Hot refrigerant gas from a compressor has to be shared among four condenser coils. Design the level pipe that does so. Distances are from its middle, along its axis.

- Inlet: a copper pipe of 67 mm outside diameter comes in along the axis at one end. It ends 780 mm from the middle, and its bend begins at 882 mm.
- Outlets: four copper pipes of 42 × 1.5 mm stand on top, at 667.3 and 750.5 mm either side of the middle.
- The far end is closed by a separate plug, up to 12 mm deep.
- A frame rail alongside comes within 42 mm of the axis.
- All joints are brazed.
- Relief pressure is 24 bar; the gas can reach 110 °C.
- 120 a year, for outdoor use.

Four branches on one straight line suit a plain tube: copper, 76 × 5 mm, sawn to 1,600 mm and drilled. A radius of 38 mm leaves 4 mm to the frame rail.

The thick wall is there for the branches. Each outlet is a 42.1 mm hole, and the wall gives its braze a lap of 5 mm, over three times the branch's own 1.5 mm. It also makes up for the metal drilled away. The plain wall carries 2.4 × 76 / 10 = 18 MPa at 24 bar. Between two holes 83.2 mm apart only 41.1 mm is left, which raises that to 37 MPa. Copper softened by brazing yields at roughly 60 MPa, and a 2.5 mm wall would see 74 MPa.

At the inlet end the 66 mm bore is opened to 67.1 mm for 25 mm. The pipe goes 20 mm in and stops short of the first branch. The other end stays plain for the plug.

The model, in CadQuery:

```python
"""Gas manifold. The discharge pipe is brazed into its -y end."""

from math import cos, radians, sin
import cadquery as cq

TUBE_PITCH = 31.75
ROW = 27.5
COURSES = 44
COIL_HIGH = COURSES * TUBE_PITCH
OUTER_Y, INNER_FOOT_Y, LEAN = 1058, 835, 32
RISER_D = 42
MANIFOLD_D, MANIFOLD_WALL = 76, 5  # the thick walls reinforce the branches, and give their brazes a lap of three walls
GAS_MANIFOLD_END = 800
RISER_PORT = 110
RISER_REACH = 280
BRAZE_PLAY = 0.1
DISCHARGE_D = 67
SOCKET = 20


def riser_places():
    """The y of the risers from the two leaning and the two upright coils."""
    lean = radians(LEAN)
    lean_y = INNER_FOOT_Y - COIL_HIGH / 2 * sin(lean)
    inner = lean_y + (ROW + RISER_REACH) * cos(lean) - RISER_PORT * sin(lean)
    outer = OUTER_Y - ROW - RISER_REACH
    return [inner, -inner, -outer, outer]


manifold = (
    cq.Workplane("XZ")
    .circle(MANIFOLD_D / 2)
    .circle(MANIFOLD_D / 2 - MANIFOLD_WALL)
    .extrude(GAS_MANIFOLD_END, both=True)
)

ports = (
    cq.Workplane("XY")
    .pushPoints([(0, y) for y in riser_places()])
    .circle((RISER_D + BRAZE_PLAY) / 2)
    .extrude(MANIFOLD_D)
)

discharge = (
    cq.Workplane("XZ", origin=(0, -GAS_MANIFOLD_END, 0))
    .circle((DISCHARGE_D + BRAZE_PLAY) / 2)
    .extrude(-(SOCKET + 5))
)

result = manifold.cut(ports).cut(discharge)
```
